The lower shell of a raised floor panel is yours. A flat steel sheet, 596.8 mm square, is joined on top of it, and the cavity is then filled with foamed cement while the panel stands on edge. Take the sheet's underside as datum.

The panel lies in a frame of beams with a 579 mm square opening. The beams' tops are flat from 292.5 mm off the panel's centre lines outward. The shell's rim rests on them, and its corners stand on plates 40 mm below the beams' tops, which reach in to 262.5 mm from the centre lines. It must lift straight out, with 0.5 mm of play even at the plugs.

Filling and venting use bought plugs for 13 mm holes, with heads 16.5 mm across and 0.8 mm high.

A 25 mm square foot presses anywhere on the panel with 4,450 N, and 12,000 N must not break it. The sheet needs support and shear connection all over. 300,000 a year.

One pressing does it all: 1.2 mm DC01, drawn, stretched, restruck and trimmed. The rim is a flat flange that laps the beams by 5.9 mm. The walls are about 576 mm apart outside and drafted 1°, which leaves 1.3 mm of play a side, or 0.7 mm at the plugs' heads.

A beam runs all round, 40 mm below the flange's underside, so that it stiffens the edges and its corners reach the plates. The restrike sets this depth, because rim and corners must bear together.

Inside the beam, 64 domes at 66 mm pitch rise 22 mm to the sheet. Each has a flat crown about 7 mm across for a 4 mm spot weld. Cement flows between them.

The two 13 mm holes are in one wall, which is uppermost for filling, so the air can leave. They are pierced after forming to stay round.

The domes stretch the steel by some 28 %, close to what DC01 allows. The first tool must prove it.

The part in FreeCAD (millimetres):

```python
"""Pan. A drawn tray: flange, edge beam, and domes whose flat crowns are welded to the top sheet."""

import FreeCAD as App
import Part
from FreeCAD import Vector
from math import radians, sin, tan

GRID = 600
STRINGER_H = 40
PANEL_W = GRID - 0.4  # over the trims, which are glued on in a sizing frame; leaves a joint to the next panel
COVER_T = 1.5
SHEET_T = 1.2  # top sheet and pan
PAN_DEPTH = STRINGER_H  # the flange lies on the stringers, and the edge beam's corners stand on the heads
PANEL_T = PAN_DEPTH + 2 * SHEET_T + COVER_T  # over the edge beam
TRIM_WALL = 1.2
RIM_GAP = 0.2
SHELL, SHELL_R = PANEL_W - 2 * (TRIM_WALL + RIM_GAP), 2
PAN_W, PAN_CORNER, PAN_DRAFT = 574, 12, 1  # inside, at the mouth
PAN_R, FLANGE_R = 4, 3  # radii of the drawn edges on the inner face; the flange's is restruck
FIELD_W, FIELD_CORNER, FIELD_DRAFT = 546, 12, 15  # the raised field within the edge beam
DOMES, DOME_PITCH, DOME_H = 8, 66, 22
DOME_FOOT, DOME_SLOPE, DOME_R = 30, 55, 21
FILL_D, FILL_AT, FILL_DOWN = 13, 3 * DOME_PITCH, PAN_DEPTH / 2  # fill and vent hole in the rear wall, which is uppermost for filling
REAR_WALL = App.Placement(
    Vector(0, PAN_W / 2, 0),
    App.Rotation(Vector(1, 0, 0), -90 - PAN_DRAFT),
)  # y runs down its inner face, z points out
FILLS = [(way * FILL_AT, FILL_DOWN) for way in (-1, 1)]


def edges_at(shape, z):
    """The edges at one height, inside a square rim."""
    half = SHELL / 2 - SHELL_R
    box = App.BoundBox(-half, -half, z - 0.05, half, half, z + 0.05)
    return [edge for edge in shape.Edges if box.isInside(edge.CenterOfMass)]


def rounded_square(width, corner, base, height, draft=0):
    """A block on a rounded square at the base, narrowing by the draft; a negative height runs down."""
    start, end = width / 2, width / 2 - abs(height) * tan(radians(draft))
    axis = width / 2 - corner
    top = base + height
    slab = Part.Face(Part.makePolygon([
        Vector(-start, -axis, base),
        Vector(start, -axis, base),
        Vector(end, -axis, top),
        Vector(-end, -axis, top),
        Vector(-start, -axis, base),
    ])).extrude(Vector(0, 2 * axis, 0))
    quarter = Part.Face(Part.makePolygon([
        Vector(axis, axis, base),
        Vector(start, axis, base),
        Vector(end, axis, top),
        Vector(axis, axis, top),
        Vector(axis, axis, base),
    ])).revolve(Vector(axis, axis, 0), Vector(0, 0, 1), 90)
    origin, up = Vector(0, 0, 0), Vector(0, 0, 1)
    others = [slab.rotated(origin, up, 90)]
    others += [quarter.rotated(origin, up, angle) for angle in (0, 90, 180, 270)]
    return slab.multiFuse(others).removeSplitter()


def shift(skin, slope):
    """How far the corner of a slope moves sideways through a sheet's thickness."""
    return skin * tan(radians(slope / 2))


def corner_arc(before, corner, after, radius):
    """The arc that rounds a corner between two straight lines."""
    back = (before - corner).normalize()
    ahead = (after - corner).normalize()
    half = back.getAngle(ahead) / 2
    inward = (back + ahead).normalize()
    return Part.Arc(
        corner + back * (radius / tan(half)),
        corner + inward * (radius / sin(half) - radius),
        corner + ahead * (radius / tan(half)),
    )


def dome_form(skin):
    foot = DOME_FOOT - shift(skin, DOME_SLOPE)
    crown = foot - DOME_H / tan(radians(DOME_SLOPE))
    rim = DOME_PITCH / 2 - SHEET_T / 2
    rim_point, foot_point = Vector(rim, 0, 0), Vector(foot, 0, 0)
    crown_point, top_point = Vector(crown, 0, DOME_H), Vector(0, 0, DOME_H)
    foot_arc = corner_arc(rim_point, foot_point, crown_point, PAN_R + skin)
    crown_arc = corner_arc(foot_point, crown_point, top_point, DOME_R - skin)
    outline = Part.makePolygon([
        crown_arc.EndPoint,
        top_point,
        Vector(0, 0, -PAN_R),
        Vector(rim, 0, -PAN_R),
        rim_point,
        foot_arc.StartPoint,
    ])
    slope = Part.makeLine(foot_arc.EndPoint, crown_arc.StartPoint)
    section = Part.Wire([foot_arc.toShape(), slope, crown_arc.toShape()] + outline.Edges)
    return Part.Face(section).revolve(Vector(0, 0, 0), Vector(0, 0, 1), 360)


def pan_form(skin):
    """A plate with the pan's shape under it: skin 0 gives the inner face, skin SHEET_T the outer."""
    floor, field = -PAN_DEPTH - skin, -DOME_H - skin
    wall, step = shift(skin, 90 - PAN_DRAFT), shift(skin, 90 - FIELD_DRAFT)
    tray = rounded_square(PAN_W + 2 * wall, PAN_CORNER + wall, -skin, -PAN_DEPTH, PAN_DRAFT)
    raised = rounded_square(FIELD_W - 2 * step, FIELD_CORNER - step, floor, field - floor, FIELD_DRAFT)
    plate = rounded_square(SHELL, SHELL_R, -skin, PANEL_T)
    dome = dome_form(skin)
    places = [(i - (DOMES - 1) / 2) * DOME_PITCH for i in range(DOMES)]
    domes = [dome.translated(Vector(x, y, field)) for x in places for y in places]
    form = tray.cut(raised).fuse(plate)
    form = form.makeFillet(PAN_R + skin, edges_at(form, floor))
    form = form.makeFillet(PAN_R - skin, edges_at(form, field))
    form = form.makeFillet(FLANGE_R - skin, edges_at(form, -skin))
    return form.cut(domes).removeSplitter()


fills = [
    Part.makeCylinder(
        FILL_D / 2,
        4 * SHEET_T,
        REAR_WALL.multVec(Vector(x, y, -SHEET_T)),
        REAR_WALL.Rotation.multVec(Vector(0, 0, 1)),
    )
    for x, y in FILLS
]

result = pan_form(SHEET_T).cut(pan_form(0)).cut(fills)
Part.show(result)
```
